Two halves enclose the oil-filled gearbox of a paddy vehicle. On the joint plane, parallel shafts lie at x = 0, 105 and 205 mm, with gears of 81, 80 and 25 mm outside radius. Bearings of 62 x 14 mm at x = 0 have their backs 70 mm from the plane. At 105 they are 47 mm, up to 16 wide, with backs at 68; they carry up to 7 kN. Outside, 58 mm tube spigots or caps enter at 0 and 105, the spigots reaching in to 74 mm; at 205 a 58 mm cap closes one half, and a transmission's 58 mm spigot enters the other by 20 mm. Its 10 mm flange uses the M8 joint screws at (160, -79) and (231, 34); an 8 mm hanger on the opposite side uses those at (160, 79) and (231, -34). Each half needs an M16 oil plug. 400 halves a year.

The half must hold three bores in line, keep oil in and carry the bearing loads. At 400 a year, gravity die casting in A356 pays for its die, and more so if one shape makes both halves. So each screw hole is clear on one side of the shaft line and tapped M8 at its mirror place; turning a half over pairs them. Two 6 mm dowels set the alignment.

The inside follows the gears with 5 to 8 mm of room at the joint. Walls are 6 mm, with 1.2 degrees of draft. The depth is 84 mm, so the tube spigots get 10 mm of seat.

Bosses rise to 51 mm from the joint and give the bearings their full width. At 7 kN, the 47 mm seat sees 7,000 / (47 x 16) = 9 MPa. Joint face and bores are machined; the joint is cast with 2 mm of stock. An inside boss gives the oil plug 14 mm of thread.

The part in CadQuery (millimetres):

```python
"""Gearbox half."""

import math
import cadquery as cq

GEARBOX_DEPTH = 84
STOCK, CAST_DRAFT, CAST_WALL, CAST_FILLET, LEAD_IN = 2, 1.2, 6, 3, 0.8
M7 = 0.012
TUBE_SPIGOT = 58
INPUT_MODULE, INPUT_TEETH, AXLE_MODULE, AXLE_TEETH = 2.5, (18, 62), 3, (18, 52)
LAY_X = AXLE_MODULE * sum(AXLE_TEETH) / 2
INPUT_X = LAY_X + INPUT_MODULE * sum(INPUT_TEETH) / 2
OIL_PLUG, OIL_PLUG_D, OIL_BOSS_H = (52, 72), 16, 14  # high in the right gearbox half, low in the left one
CLEAR = {3: 3.4, 4: 4.5, 5: 5.5, 6: 6.6, 8: 9, 10: 11, 12: 13.5}

LOBES = [(0, 0, 86), (LAY_X, 0, 86), (INPUT_X, 0, 33), (LAY_X, 0, 86)]
SCREWS = [(-62, 74), (52, -96), (160, 79), (231, -34)]
DOWELS = [(-96, 0), (248, 0)]
SCREW = 8
SEAT_TOP = -51
# seats: x, y, boss, and bores (d, floor) one under another
SEATS = [
    (0, 0, 76, [(62 - M7, -70), (44, -84)]),
    (LAY_X, 0, 72, [(47 - M7, -68), (40, -84)]),
    (INPUT_X, 0, 70, [(TUBE_SPIGOT, -84)]),
]


def normal(a, b):
    """The angle of the outward normal where a band runs from circle a to circle b."""
    return math.atan2(b[1] - a[1], b[0] - a[0]) - math.acos(round((a[2] - b[2]) / math.dist(a[:2], b[:2]), 12))


def wrap(circles, z):
    """A band drawn tight round circles (x, y, r), which are listed anticlockwise; one with a negative r presses on it from outside."""
    normals = [normal(a, b) for a, b in zip(circles, circles[1:] + circles[:1])]
    on = lambda c, t: (c[0] + c[2] * math.cos(t), c[1] + c[2] * math.sin(t))
    end = on(circles[0], normals[-1])
    outline = cq.Workplane("XY", origin=(0, 0, z)).moveTo(*end)
    for k, c in enumerate(circles):
        start, sweep = normals[k - 1], (normals[k] - normals[k - 1]) % math.copysign(math.tau, c[2])
        if math.dist(end, on(c, start)) > 1e-6:
            outline = outline.lineTo(*on(c, start))
        end = on(c, normals[k])
        outline = outline.threePointArc(on(c, start + sweep / 2), end)
    return outline.close().val()


def between(a, b, r):
    """The circle that rounds the corner where the outline passes from circle a to circle b."""
    p, q, d = abs(a[2] - r), abs(b[2] - r), math.dist(a[:2], b[:2])
    t = math.atan2(b[1] - a[1], b[0] - a[0]) - math.acos((p**2 + d**2 - q**2) / (2 * p * d))
    return (a[0] + p * math.cos(t), a[1] + p * math.sin(t), r)


def beside(c, a, b, r, side):
    """The circle that rounds the corner of circle c with the straight from a to b, before (side -1) or after c (side 1)."""
    t = normal(a, b)
    nx, ny = math.cos(t), math.sin(t)
    up = -r - ((c[0] - a[0]) * nx + (c[1] - a[1]) * ny - a[2])
    along = side * math.sqrt((c[2] - r) ** 2 - up**2)
    return (c[0] + up * nx - along * ny, c[1] + up * ny + along * nx, r)


def opposite(points):
    return [(x, -y) for x, y in points]


def narrowing(floor):
    return (STOCK - floor) * math.tan(math.radians(CAST_DRAFT))


def drafted(circles, floor):
    """A body that narrows from the die's parting, at z = STOCK, down to floor."""
    low = [(x, y, r - narrowing(floor)) for x, y, r in circles]
    return cq.Workplane(obj=cq.Solid.makeLoft([wrap(circles, STOCK), wrap(low, floor)], True))


def eared():
    """The case's outline with its screw bosses blended in."""
    ear, blend = SCREW + 3, -4
    axle, lay, shaft = [(x, y, r + CAST_WALL) for x, y, r in LOBES[:3]]
    rear, top, front, tip = [(x, abs(y), ear) for x, y in SCREWS]
    back, nose = [(x, y, ear) for x, y in DOWELS]
    upper = [
        nose, between(nose, shaft, blend), shaft,
        between(shaft, tip, blend), tip, beside(tip, shaft, lay, blend, 1),
        beside(front, shaft, lay, blend, -1), front, between(front, lay, blend), lay,
        beside(top, lay, axle, blend, -1), top, beside(top, lay, axle, blend, 1), axle,
        between(axle, rear, blend), rear, between(rear, axle, blend), axle,
        between(axle, back, blend), back,
    ]
    return upper + [(x, -y, r) for x, y, r in upper[-2:0:-1]]


def between_bosses():
    """The pocket's outline, which stops short of the input shaft's boss."""
    axle, lay, shaft = LOBES[:3]
    boss = (INPUT_X, 0, -SEATS[2][2] / 2)
    x, y, r = beside(boss, shaft, lay, CAST_FILLET + 2.5, 1)
    return [axle, lay, (x, -y, r), boss, (x, y, r), lay]


def drill(d, points, z, depth):
    """Cylinders from height z, upwards or, with a negative depth, downwards."""
    return cq.Workplane("XY", origin=(0, 0, z)).pushPoints(points).circle(d / 2).extrude(depth)


# As cast: the joint face at z = 0 carries stock, the back lies at -depth
floor = CAST_WALL - GEARBOX_DEPTH
pocket = drafted(between_bosses(), floor)
for x, y, boss, _ in SEATS[:2]:
    pocket = pocket.cut(cq.Solid.makeCone(boss / 2 + narrowing(floor), boss / 2, STOCK - floor, cq.Vector(x, y, floor)))
pocket = pocket.faces("<Z").edges().fillet(CAST_FILLET)
pocket = pocket.union(drafted(LOBES, SEAT_TOP))

half = drafted(eared(), -GEARBOX_DEPTH).cut(pocket)
half = half.union(cq.Solid.makeCone(14.5, 14, OIL_BOSS_H - 1, cq.Vector(*OIL_PLUG, 1 - GEARBOX_DEPTH)))

# Machined. Two of them, one turned over about x, make a case: each screw passes one half and is tapped in the other.
half = half.cut(cq.Workplane("XY").box(800, 800, 10, centered=(True, True, False)))
for x, y, _, bores in SEATS:
    for d, bore_floor in bores:
        half = half.cut(drill(d, [(x, y)], SEAT_TOP + 1, bore_floor - SEAT_TOP - 1))
    # Chamfers the mouth of a seat.
    d = bores[0][0]
    half = half.cut(cq.Solid.makeCone(d / 2 + LEAD_IN, d / 2 - 1, LEAD_IN + 1, cq.Vector(x, y, SEAT_TOP), cq.Vector(0, 0, -1)))

half = (
    half.cut(drill(CLEAR[SCREW], SCREWS, 0, -GEARBOX_DEPTH))
    .cut(drill(SCREW, opposite(SCREWS), 0, -4 * SCREW))
    .cut(drill(6, DOWELS, 0, -12))
    .cut(drill(TUBE_SPIGOT, [(0, 0), (LAY_X, 0)], -GEARBOX_DEPTH, 10))
    .cut(drill(OIL_PLUG_D, [OIL_PLUG], -GEARBOX_DEPTH, OIL_BOSS_H))
)

result = half
```
